On an upright spindle 80 mm in diameter, a taper roller bearing's inner ring has to be backed by a shoulder 110 across. The spindle bends both ways in service, so the corner under that shoulder has a fillet of 8 mm radius, while the bearing's own bore edge clears only about 2. Design what goes between them. Measured up from the bearing's back face, there is 18 mm of room, and the spindle's shoulder can be cut to suit. A rubber shaft seal for a 110 mm shaft surrounds this spot, with its lip 6 mm up. The piece passes on 2.4 kN of weight and the bearing's preload, and about 10 kN of thrust besides, which an overhung load of 4.7 kN m raises between this bearing and its twin lower down. It turns with the spindle and slides on by hand. Cement dust is about. Yearly need: 120.

A loose ring lets the spindle keep its wide fillet while the bearing still gets a square face. It is turned from C45 tube, then hardened and ground on the outside.

The outside is 110, the same as the shoulder, so the seal's lip runs on the ring itself. The bore is 80.1, which slides on by hand. Its upper end has a chamfer of 8.5 mm: half a millimetre more than the fillet at both ends, so the ring seats on the shoulder's flat and never rides up the curve. What is left of the upper face runs from 97 to 109 mm across, about 1,900 mm² to pass on the load. Weight and thrust, 12.4 kN together, press on it with 6.5 MPa on average, which is little for steel.

A length of 14 puts the seal's lip near the middle of the outside. It also leaves 5 mm of straight bore below the chamfer to centre the ring, and stays inside the 18 mm of room. Small chamfers on the outer edges protect the seal's lip.

Zinc is too soft a track for that lip in cement dust, and turning leaves a fine spiral that can lead grease out. So the outside is induction-hardened to 55 HRC and ground to 110 without feed, to Ra 0.2 to 0.8. Hardening can warp the ring a little, so its bore and faces are finished afterwards. It has no plating, and is greased all over against rust when it is fitted.

CAD program (FreeCAD, mm):

```python
"""Shoulder ring. The bearing's inner ring bears on it from below, the seal's lip runs on it, and its wide chamfer clears the spindle's fillet."""

import FreeCAD as App
import Part
from FreeCAD import Vector

BEARING_30216 = (80, 140, 28.25, 26, 22, 21, 14.1, 15.996, 14.195, -202.961, 224.28)
SPINDLE_D = BEARING_30216[0]
SPINDLE_LAND = 110
SPINDLE_FILLET, SHOULDER_RING_L = 8, 14  # the spindle bends both ways in service, so a ring bridges a wide fillet


def stepped(z, *steps, bore=False):
    """(diameter, z) along a turned face from z upward; a step is (diameter, length, lower chamfer, upper chamfer)."""
    points, way = [], 2 if bore else -2
    for d, length, low, high in steps:
        points += [(d + way * low, z)] * bool(low) + [(d, z + low), (d, z + length - high)] + [(d + way * high, z + length)] * bool(high)
        z += length
    return points


def turned(outside, inside):
    """A turned piece about z, from its outer and inner (diameter, z)."""
    points = [Vector(d / 2, 0, z) for d, z in outside + inside[::-1]]
    profile = Part.Face(Part.makePolygon(points + points[:1]))
    return profile.revolve(Vector(0, 0, 0), Vector(0, 0, 1), 360)


# Unplated; the outside is induction-hardened to 55 HRC and ground without feed to Ra 0.2 to 0.8, for the seal's lip
SHOULDER_RING = (stepped(0, (SPINDLE_LAND, SHOULDER_RING_L, 1, 0.5)), stepped(0, (SPINDLE_D + 0.1, SHOULDER_RING_L, 0.5, SPINDLE_FILLET + 0.5), bore=True))

result = turned(*SHOULDER_RING)
Part.show(result)
```
